Below a conveyor belt, a 40 W gear motor sits in a sheet box, of which this part closes the end behind the motor's fan and one long side. From the motor's axis and the face of its mounting plate, the other three sides form a channel 107 mm high, from 52 mm on the far side to open edges 50.5 mm on this side, running from 253.5 mm behind the face to 12 mm in front (its top to 0.5 mm behind); the plate's edge has M4 threads 5 mm in front, 44 mm above and below the axis. On the axis sit a vent that snaps into a 70 mm hole and a duct of 77 mm bore to the fan, and a cable plate 32 mm high, reaching 106 mm behind the face, stays on the wired motor while the box is drawn off backward; 60 a year, in room air.

One L-shaped sheet closes both sides, so the corner between them is a fold and needs no weld. It is 1.5 mm DC01, cut by laser, folded, welded to the channel and powder coated with it. The long side measures 267 mm, the end 104 mm, and both are 107 mm high, so they cover the channel's edges.

The cable plate decides the long side's shape. A slot 34 mm high runs in 119 mm from the open edge and passes the plate with 1 mm to spare above, below and at its end. With a closed hole, the motor would have to be unwired before the box came off. The tongues left above and below the slot are 36.5 mm high and take the two 4.5 mm screw holes.

The 70 mm vent hole lies inside the duct's 77 mm bore. That leaves 3.5 mm all round for the vent's catches, and the fan draws room air instead of warm air from the box.

The model, in FreeCAD:

```python
"""Motor cover end. Vented end and inner side. Its open slot passes along the gland plate, so that the cover comes off with the motor wired."""

import FreeCAD as App
import Part
from FreeCAD import Vector
import math

CLEAR = {3: 3.4, 4: 4.5, 5: 5.5, 6: 6.6, 8: 9}  # clearance holes
SHEET = 1.5
MOTOR_PLATE_T = 10
COVER_W, COVER_H, COVER_L, COVER_VENT, COVER_SCREW = 104, 107, 255, 74, 44
GLAND_PLATE_W = 32
X, Y, Z = Vector(1, 0, 0), Vector(0, 1, 0), Vector(0, 0, 1)
BOTH = (-1, 1)


def holes(points, way, d, deep):
    return [Part.makeCylinder(d / 2, deep, Vector(*p), way) for p in points]


def edge_screws(x, z):
    """A pair in an upright edge of the motor plate."""
    return [(x, MOTOR_PLATE_T / 2, k * z) for k in BOTH]


COVER_END = MOTOR_PLATE_T + 2  # the cover's sides reach over the motor plate
MOTOR_LEAD_Y = -90  # from the motor's face
GLAND_PLATE_Y = MOTOR_LEAD_Y - GLAND_PLATE_W / 2

w = COVER_W / 2

# The section of the bent sheet, with an inner bend radius of SHEET
bottom = -COVER_H / 2
bend = Vector(2 * SHEET - w, 2 * SHEET - COVER_L, bottom)
diagonal = Vector(-math.sqrt(0.5), -math.sqrt(0.5), 0)
outer, inner = 2 * SHEET, SHEET

a = Vector(-w, COVER_END, bottom)
b = bend - X * outer
c = bend - Y * outer
d = Vector(w, -COVER_L, bottom)
e = Vector(w, SHEET - COVER_L, bottom)
f = bend - Y * inner
g = bend - X * inner
h = Vector(SHEET - w, COVER_END, bottom)

section = Part.Wire([
    Part.LineSegment(a, b).toShape(),
    Part.Arc(b, bend + diagonal * outer, c).toShape(),
    Part.LineSegment(c, d).toShape(),
    Part.LineSegment(d, e).toShape(),
    Part.LineSegment(e, f).toShape(),
    Part.Arc(f, bend + diagonal * inner, g).toShape(),
    Part.LineSegment(g, h).toShape(),
    Part.LineSegment(h, a).toShape(),
])
end = Part.Face(section).extrude(Z * COVER_H)

# The slot is open at the motor plate and has rounded corners at its closed end
slot_y = GLAND_PLATE_Y - 1
slot_w = GLAND_PLATE_W + 2
slot = Part.makeBox(SHEET, COVER_END + 1 - slot_y, slot_w, Vector(-w, slot_y, -slot_w / 2))
corners = [
    edge for edge in slot.Edges
    if abs(edge.CenterOfMass.y - slot_y) < 1e-6 and abs(edge.CenterOfMass.z) > slot_w / 2 - 1e-6
]
slot = slot.makeFillet(3, corners)

cuts = holes([(0, -COVER_L, 0)], Y, COVER_VENT - 4, SHEET)
cuts += holes(edge_screws(-w, COVER_SCREW), X, CLEAR[4], SHEET)
cuts.append(slot)

result = end.cut(cuts).removeSplitter()
Part.show(result)
```
